Forks of a driverless pallet stacker end in a blunt point that finds its way into pallets standing slightly askew, at up to 0.3 m/s. This part is the wall under that point. From the tip as datum, the fork's 10 mm side walls, 190 mm over both, end 200 mm back, where they reach 42 mm below the top plate. The 10 mm top plate runs on to the tip, 130 mm wide at first, then narrowing at 14° a side into a 57 mm radius.

A sensor with an M12 × 1 thread looks forward on the centre line, 21 mm below the top plate's underside, and its face must sit 2 mm back from the surface. There are two forks a truck, so 240 are needed a year.

One strip of S235, 42 mm high and 6 mm thick, runs from one side wall round the tip to the other. It follows the top plate's edge near the tip: 14° a side and 57 mm outside radius. A single strip has no joint at the point, where pallets strike, and nothing stands out to catch them.

The sensor screws straight into the strip. With its face sunk by 2 mm, a 6 mm wall leaves four turns of the M12 × 1 thread; a 4 mm wall would leave two.

The strip is laser-cut flat with an 8 mm pilot hole, then rolled to an inside radius of 51 mm, which is gentle for 6 mm steel. Rolling draws the hole oval, so only then is it drilled to 11 mm and tapped M12 × 1. Its ends meet the side walls at 14°, which opens a groove for the weld.

The model, in OpenSCAD:

```openscad
// Fork nose.
// Runs from the fork's two flanges to the tip, and guides a pallet that stands aside.
// Drawn from the middle of its round end, at half its height; the tip is at y = 57. The hole has the thread's outside diameter.

$fn = 96;

NOSE_L = 200;
NOSE_R = 57;
NOSE_T = 6;
NOSE_H = 42;
NOSE_TAPER = 14;
HOLE_D = 12;

NOSE_APEX = NOSE_R / sin(NOSE_TAPER);  // where the nose's two sides would meet, from the middle of its round end

// Half the nose's width, y from the middle of its round end.
function nose_side(y) = (NOSE_APEX - y) * tan(NOSE_TAPER);

// Points on a circle about the origin, from angle a to angle b.
function arc(r, a, b, steps = 80) =
    [for (i = [0 : steps]) let (w = a + (b - a) * i / steps) r * [cos(w), sin(w)]];

// The section of the bent sheet, its ends cut square to the sides.
module nose_section() {
    tail = NOSE_R - NOSE_L + NOSE_T * sin(NOSE_TAPER);
    outer = nose_side(tail);
    inner = outer - NOSE_T * cos(NOSE_TAPER);

    polygon(concat(
        [[outer, tail]],
        arc(NOSE_R, NOSE_TAPER, 180 - NOSE_TAPER),
        [[-outer, tail], [-inner, NOSE_R - NOSE_L]],
        arc(NOSE_R - NOSE_T, 180 - NOSE_TAPER, NOSE_TAPER),
        [[inner, NOSE_R - NOSE_L]]
    ));
}

module fork_nose() {
    difference() {
        linear_extrude(height = NOSE_H, center = true)
            nose_section();
        translate([0, NOSE_R, 0])
            rotate([90, 0, 0])
                cylinder(d = HOLE_D, h = 20, center = true);
    }
}

fork_nose();
```
